- Turns and holds a water cannon through a bronze wheel.
- Wheel: 64 teeth, module 2, pressure angle 20°, right hand; axis 78 mm from the worm's. Datum: the point on the worm's axis opposite the wheel's centre.
- Reduction 64:1. The wheel must not drive the worm back at rest.
- Bearings: two 6202 (15 × 35 × 11 mm), outer faces 74 mm either side. The worm is fitted endways through their 35 mm bore.
- Motor: front face 98 mm from the datum. Its 8 mm shaft, with a flat, reaches 22 mm toward the worm. 2.7 N·m. The housing has a 6 mm hole for a key, 86 mm from the datum.
- Load: 80 N·m at the wheel, 1250 N along the worm, either way.
- Greased and enclosed.
- 240 a year.

With 64 teeth and 64:1, the thread must have one start. Centre distance then fixes the pitch diameter at 2 × 78 − 128 = 28 mm. The lead angle is atan(2/28) = 4.1°, which locks while friction stays above 0.07.

The thread is 32 mm over its tips and passes the 35 mm bearing bore. It is 44 mm long, about the length over which it meets the wheel's tips.

I turn it in one piece from 42CrMo4. The thread is induction-hardened and polished to spare the bronze, and the 15 mm bearing seats are ground. Shoulders 126 mm apart pass the 1250 N thrust to either bearing. The 20 mm shank bends only about 0.015 mm under the 455 N that pushes the gears apart.

The motor end runs on to 94 mm and has an 8 mm bore, 21 mm deep. An M4 set screw bears on the motor shaft's flat, which saves a coupling.

The model, in CadQuery:

```python
"""Worm. One start, right hand, with a hardened and polished thread; it locks itself."""

import math
import cadquery as cq

LEAD_IN = 0.5  # chamfer at seats and shaft ends
FLOAT = 0.1  # end play of the worm with its bearings, half at each end, so that closing the housing puts no load on the balls
BEARING_PRESS = 0.01
MODULE = 2
WORM_PITCH_D = 28
WORM_L = 44
WORM_LEAD = math.pi * MODULE
BARREL_X, WORM_BEARING, LANTERN_L, SET_SCREW_AT = 74, (15, 35, 11), 24, 86  # 6202
WORM_SHOULDER = BARREL_X - WORM_BEARING[2] - FLOAT / 2


def worm_blank():
    """The motor's shaft enters the end at -z."""
    r, shoulder, end, tip = (WORM_BEARING[0] + BEARING_PRESS) / 2, WORM_SHOULDER, -BARREL_X - LANTERN_L + 4, WORM_PITCH_D / 2 + MODULE
    top = BARREL_X - 0.5
    points = [
        (4, end),
        (r - LEAD_IN, end),
        (r, end + LEAD_IN),
        (r, -shoulder),
        (10, -shoulder),
        (10, -WORM_L / 2 - 1),
        (11, -WORM_L / 2),
        (tip, -WORM_L / 2),
        (tip, WORM_L / 2),
        (11, WORM_L / 2),
        (10, WORM_L / 2 + 1),
        (10, shoulder),
        (r, shoulder),
        (r, top - LEAD_IN),
        (r - LEAD_IN, top),
        (0, top),
        (0, end + 21),
        (4, end + 21),
    ]
    return cq.Workplane("XZ").polyline(points).close().revolve(360, (0, 0, 0), (0, 1, 0))


root, out, slope = WORM_PITCH_D / 2 - 1.25 * MODULE, WORM_PITCH_D / 2 + MODULE + 0.5, math.tan(math.radians(20))
half = lambda r: WORM_LEAD / 4 + (r - WORM_PITCH_D / 2) * slope
turn = (
    cq.Workplane("XZ")
    .polyline([(root, -half(root)), (out, -half(out)), (out, half(out)), (root, half(root))])
    .close()
    .sweep(cq.Wire.makeHelix(WORM_LEAD, WORM_LEAD, WORM_PITCH_D / 2), isFrenet=True)
)

worm = worm_blank()
for k in range(-5, 5):
    worm = worm.cut(turn.translate((0, 0, k * WORM_LEAD)))

set_screw_hole = cq.Workplane("YZ", origin=(-8, 0, -SET_SCREW_AT)).circle(4 / 2).extrude(6)
result = worm.cut(set_screw_hole)
```
